- Guides one gripper jaw and, through a pinion, keeps it in step with the other.
- Datum: the end fixed in the jaw, Z = 0. The jaw holds the first 8.5 mm in a D-shaped seat, flat 5 mm from the axis, with an M8 screw.
- Pinion axis 16 mm from the rod axis, on the side of the flat, at Z 58.5 closed and 83.5 open. Pinion: module 1.25, 18 teeth, 25° pressure angle, shift +0.3, root radius 10.06 mm.
- 12 mm plain bushes at Z 19.5 to 25.5 and 91.5 to 97.5 when closed; all slide 25 mm along the rod, to higher Z. No tooth may enter one.
- The far wiper ends at Z 127.5 when open. The opposite jaw's outer face is at Z 129.5 when closed.
- Seals are pushed on over both ends.
- Loads: 393 N on the teeth; up to 19 N m of bending near the bushes.
- Splashes, no regreasing. 6,000 a year.

One rod does two jobs here, so the teeth must end before the bushes begin. Ten gaps, centred on the pinion at half stroke, occupy Z 51.6 to 90.4. That leaves 1.1 mm of plain rod before a bush at either end of travel.

The rod is stainless 303, turned from oversize bar, toothed parallel to its flat, then ground centreless to g6 and tumbled. Its section modulus at the tooth roots is about 98 mm³ in the weaker direction, so 19 N m gives 194 MPa.

The crests are flatted 5.625 mm from the axis, which clears the pinion's roots by 0.31 mm. Left round, they would foul them by about 0.05 mm.

At 129.5 mm the free end lies flush with the opposite jaw when closed and still stands 2 mm outside the far wiper when open. It has a 0.6 x 1 mm chamfer. At the jaw end the flat runs out in a 20° ramp, so seal lips ride up it during assembly.

CAD program (OpenSCAD, mm):

```openscad
// Rack. The teeth look toward +X; their crests are flatted to clear the pinion's roots.

$fn = 96;

STROKE = 25;
EDGE = 0.2;  // broken edges
DRILL_POINT = 140;
CORE = 6.8;  // tap drill
HOUSING_L = 46;
PLATE_T = 21;
RACK_Y = 16;
ROD_D = 12;
ROD_PLAY = 0.015;  // g6 rods in bushes that are sized to suit: an open jaw has 0.04 of play at its finger face
GROUND_D = ROD_D - ROD_PLAY;
RACK_TIP = [0.6, 1];  // chamfer of a rack's free end, across and along
ROD_LEAD = [0.3, 0.8];  // the other ends
// clocks a rod in its jaw, and runs out at that angle so that seal lips ride up it
FLAT = 5;
FLAT_L = 9;
RAMP = 20;
// the M8 starts so deep, which lets the screw stretch
ROD_NECK_D = 8.2;
ROD_NECK = 6;
ROD_TAP = 19.5;
ROD_DRILL = 23.5;
JAW_GAP = 6;
JAW_T = 21;
JAW_X = HOUSING_L / 2 + PLATE_T + JAW_GAP;
SEAT_DEEP = 8.5;
MODULE = 1.25;
TEETH = 18;
PRESSURE_ANGLE = 25;
SHIFT = 0.3;
PITCH_R = MODULE * TEETH / 2;
TOOTH_PITCH = PI * MODULE;
RACK_LINE = RACK_Y - PITCH_R - SHIFT * MODULE;  // the teeth's reference line, from a rack's axis
CREST = RACK_LINE + MODULE;
RACK_L = 2 * JAW_X + JAW_T + SEAT_DEEP;
MESH_AT = JAW_X + SEAT_DEEP;  // the pinion's axis, from a rack's fixed end
GAPS = 10;  // tooth gaps, centred on the pinion at half stroke
GAP_AT = [for (k = [0 : GAPS - 1]) MESH_AT + STROKE / 2 + (k - (GAPS - 1) / 2) * TOOTH_PITCH];
eps = 0.01;

// A hole with a 45 degree lead-in.
module led_in(d, depth, lead) {
    translate([0, 0, -eps]) {
        cylinder(d = d, h = depth + eps);
        cylinder(r1 = d / 2 + lead + eps, r2 = d / 2, h = lead + eps);
    }
}

// A blind hole that ends in the drill's point.
module drilled(d, depth) {
    rotate_extrude()
        polygon([[0, -eps], [d / 2, -eps], [d / 2, depth], [0, depth + d / 2 / tan(DRILL_POINT / 2)]]);
}

// A blind thread and its core hole.
module tapped(d, core_d, depth, core_depth, lead) {
    led_in(d, depth, lead);
    drilled(core_d, core_depth);
}

// Cuts across the rod with a profile drawn in X and Z.
module across_rod() {
    rotate([90, 0, 0])
        linear_extrude(height = 2 * ROD_D, center = true)
            children();
}

// A ground rod along Z, with the thread and flat for its jaw at Z = 0.
module rod_blank(length, far_lead) {
    r = GROUND_D / 2;
    run_out = FLAT_L + (ROD_D / 2 - FLAT) / tan(RAMP);
    difference() {
        rotate_extrude()
            polygon([
                [0, 0], [r - ROD_LEAD[0], 0], [r, ROD_LEAD[1]],
                [r, length - far_lead[1]], [r - far_lead[0], length], [0, length]
            ]);
        translate([0, 0, -eps])
            cylinder(d = ROD_NECK_D, h = ROD_NECK + eps);
        tapped(8, CORE, ROD_TAP, ROD_DRILL, EDGE);
        across_rod()
            polygon([[FLAT, -eps], [ROD_D / 2, -eps], [ROD_D / 2, run_out], [FLAT, FLAT_L]]);
    }
}

half = TOOTH_PITCH / 4;
slope = tan(PRESSURE_ANGLE);
root = -1.25 * MODULE;
top = ROD_D / 2 - RACK_LINE;

difference() {
    rod_blank(RACK_L, RACK_TIP);
    across_rod() {
        for (z = GAP_AT)
            translate([RACK_LINE, z])
                polygon([
                    [root, -half - root * slope], [top, -half - top * slope],
                    [top, half + top * slope], [root, half + root * slope]
                ]);
        translate([CREST, GAP_AT[0]])
            square([MODULE, GAP_AT[GAPS - 1] - GAP_AT[0]]);
    }
}
```
